A robot's flange looks 30° downward while the tool below it must stay level. A pair of these parts bridges the angle. In mm, x runs forward and z up from the flange's middle.

- Behind: a 12 mm adapter plate on the flange, leaning with it. Its front face passes through x 10.4, z -6 and rises forward at 60° to the level. M6 screws come through it square to that face and meet it at x -4.6, z -32 and x 37.9, z 41.6.
- Below: a level tray, top face at z -65, with M6 screws from underneath at x 40 and 115.
- Ahead: the carried box begins at x 148.
- Load on each: 150 N downward at x 470, doubled in quick moves.
- Keep it light. Two a robot, 2,000 a year.

The load tips the tool forward, so the part works as a deep upright web. A 12 mm 6061 plate, milled to outline, puts its depth in the plane of bending and leaves room for M6 threads in its edges, with 3 mm of metal on either side.

The back edge leans with the adapter and the bottom edge is level, so the plate itself sets the 30°. Threads are 15 mm deep in the back and 14 in the foot. Tipping about the lower end of the back edge, 150 N x 0.49 m over the 119 mm to the upper screw pulls it with about 620 N, or twice that in a quick move.

The middle does little, so a 64 mm bore goes through it. The thinnest metal left is 19 mm, under the bore. Treated as the lower chord of a truss it carries about 3 MPa, or 6 in a quick move.

The front edge stops at x 132, 16 mm short of the box. The part is left bare.

CAD program (build123d, mm):

```python
"""Gusset."""

import math
from collections import namedtuple
from build123d import *

TOOL_DROOP = 30  # the flange looks down by this much when the tool is level
LEAD_IN = 0.5
RAMP_L, RAMP_RISE = 3, 1.1  # 20 degree lead-in of a bore that an O-ring enters, ISO 3601-2
DRILL_POINT = 0.18  # of the diameter: a carbide drill of 140 degrees
PITCH = {3: 0.5, 4: 0.7, 5: 0.8, 6: 1, 8: 1.25, 10: 1.5, 12: 1.75, 16: 2, 20: 2.5}
COUNTERBORE = {4: 8, 5: 10, 6: 11, 8: 14.5, 10: 17.5, 12: 20, 16: 26}
SIDES = {"+X": (1, 0, 0), "-X": (-1, 0, 0), "+Y": (0, 1, 0), "-Y": (0, -1, 0), "+Z": (0, 0, 1), "-Z": (0, 0, -1)}
Holes = namedtuple("Holes", "name out spots d depth thread pitch thread_depth screw sink reamed", defaults=(0, 0, 0, 0, 0, False))
Pocket = namedtuple("Pocket", "name side mouth floor centre d corners cored fit ramp", defaults=(None, 0, False, False))
Track = namedtuple("Track", "name side mouth floor centre r width start end")  # a round-ended groove along an arc
Block = namedtuple("Block", "side start end corners cuts")  # a milled outline between two levels


def polar(r, angle, centre=(0, 0)):
    return centre[0] + r * math.cos(math.radians(angle)), centre[1] + r * math.sin(math.radians(angle))


def grid(us, vs):
    return [(u, v) for u in us for v in vs]


def point(side, level, spot=(0, 0)):
    """A spot on a face: (y, z) on an X face, (x, z) on a Y face, (x, y) on a Z face."""
    u, v = spot[:2]
    return {"X": (level, u, v), "Y": (u, level, v), "Z": (u, v, level)}[side[1]]


def facing(side, level=0, spot=(0, 0)):
    return Plane(point(side, level, spot), x_dir=(0, 1, 0) if side[1] == "X" else (1, 0, 0), z_dir=SIDES[side])


def along(side, level=0, spot=(0, 0), spin=0):
    """Where a round piece lies whose z points to that side."""
    return facing(side, level, spot).location * Rot(0, 0, spin)


def drilled(name, side, level, spots, d, depth, reamed=False):
    return Holes(name, SIDES[side], [point(side, level, s) for s in spots], d, depth, reamed=reamed)


def tapped(name, side, level, spots, thread, depth, pitch=None):
    pitch = pitch or PITCH[thread]
    return drilled(name, side, level, spots, round(thread - pitch + 0.01, 1), depth + 3 * pitch)._replace(thread=thread, pitch=pitch, thread_depth=depth)


def recess(name, side, mouth, floor, d, centre=(0, 0), cored=0):
    return Pocket(name, side, mouth, floor, centre, d, None, cored)


TRAY_TOP = -65
ADAPTER_T = 12
GUSSET_T = 12
GUSSET_LEVELS = (-30, 55)
GUSSET_FEET = (40, 115)


def on_adapter(height):
    """x, z of a point on the front of the tool's slanted adapter plate."""
    return polar(height, 90 - TOOL_DROOP, polar(ADAPTER_T, -TOOL_DROOP))


GUSSET_BACK = tapped("adapter screws", "-X", 0, [], 6, 15)._replace(
    out=point("+Y", 0, polar(-1, -TOOL_DROOP)), spots=[point("+Y", 0, on_adapter(h)) for h in GUSSET_LEVELS])
GUSSET_WINDOW = recess("lightening bore", "+Y", GUSSET_T / 2, -GUSSET_T / 2 - 0.4, 64, (78, -14))
GUSSET = Block("+Y", -GUSSET_T / 2, GUSSET_T / 2, [on_adapter(-64), (on_adapter(-64)[0], TRAY_TOP), (132, TRAY_TOP), (132, 26, 5), (96, on_adapter(80)[1], 5), on_adapter(80)],
               [GUSSET_BACK, GUSSET_WINDOW, tapped("tray screws", "-Z", TRAY_TOP, grid(GUSSET_FEET, [0]), 6, 14)])


def rounded_corners(corners):
    """For each corner of an outline: where its radius begins, its middle and its end."""
    for before, corner, after in zip([corners[-1], *corners], corners, [*corners[1:], corners[0]]):
        tip, r = Vector(*corner[:2]), corner[2] if len(corner) > 2 else 0
        back, on = (Vector(*before[:2]) - tip).normalized(), (Vector(*after[:2]) - tip).normalized()
        half = math.radians(back.get_angle(on)) / 2
        yield (tip + back * r / math.tan(half), tip + (back + on).normalized() * r * (1 / math.sin(half) - 1), tip + on * r / math.tan(half)) if r else (tip, None, tip)


def outline(corners):
    """A face from corners (u, v) or (u, v, radius)."""
    turns, edges = list(rounded_corners(corners)), []
    for (start, middle, end), (following, _, _) in zip(turns, turns[1:] + turns[:1]):
        if middle is not None:
            edges.append(Edge.make_three_point_arc(start, middle, end))
        if (following - end).length > 1e-5:
            edges.append(Edge.make_line(end, following))
    return Face(Wire(edges))


def plan(side, level, corners):
    """An outline laid on a face."""
    plane = facing(side, level)
    return plane * outline([(*tuple(plane.to_local_coords(Vector(point(side, level, c))))[:2], *c[2:]) for c in corners])


def prism(side, start, end, corners):
    return Solid.extrude(plan(side, start, corners), point(side, end - start))


def spun(corners, place=Location()):
    """A solid of revolution from corners (r, z)."""
    return place * Solid.revolve(Plane.XZ * outline(corners), 360, Axis.Z)


def cutters(cut):
    """What a hole pattern, a pocket or a track takes away."""
    if isinstance(cut, Track):
        def at(radius, angle, beyond=0):
            return point(cut.side, cut.floor, polar(beyond * cut.width / 2, angle + 90, polar(radius, angle, cut.centre)))

        walls = (cut.r - cut.width / 2, cut.r + cut.width / 2)
        sides = [Edge.make_three_point_arc(*(at(radius, angle) for angle in (cut.start, (cut.start + cut.end) / 2, cut.end))) for radius in walls]
        ends = [Edge.make_three_point_arc(at(walls[0], angle), at(cut.r, angle, beyond), at(walls[1], angle)) for angle, beyond in ((cut.start, -1), (cut.end, 1))]
        return [Solid.extrude(Face(Wire(sides + ends)), point(cut.side, cut.mouth - cut.floor))]
    if isinstance(cut, Pocket):
        if cut.corners:
            return [prism(cut.side, cut.mouth, cut.floor, cut.corners)]
        r, depth = cut.d / 2, abs(cut.mouth - cut.floor)
        length, rise = (RAMP_L, RAMP_RISE) if cut.ramp else (LEAD_IN, LEAD_IN)
        mouth = [(r, depth - length), (r + rise, depth)] if cut.fit else [(r, depth)]
        return [spun([(0, 0), (r, 0), *mouth, (0, depth)], along(cut.side, cut.floor, cut.centre))]
    wide, deep = (COUNTERBORE[cut.screw], cut.sink) if cut.sink else (cut.thread, cut.thread_depth)
    mouth = [(cut.d / 2, -deep), (wide / 2, -deep), (wide / 2, 6)] if wide else [(cut.d / 2, 6)]
    hole = spun([(0, -cut.depth - DRILL_POINT * cut.d), (cut.d / 2, -cut.depth), *mouth, (0, 6)])
    return [Plane(spot, z_dir=cut.out).location * hole for spot in cut.spots]


def machine(*cuts):
    """Takes faces, seats and holes out of the part that is being built."""
    for cut in cuts:
        add(cutters(cut), mode=Mode.SUBTRACT)


def milled_piece(block, *cuts):
    with BuildPart() as piece:
        extrude(plan(block.side, block.start, block.corners), block.end - block.start, SIDES[block.side])
        machine(*block.cuts, *cuts)
    return piece.part


result = milled_piece(GUSSET)
```
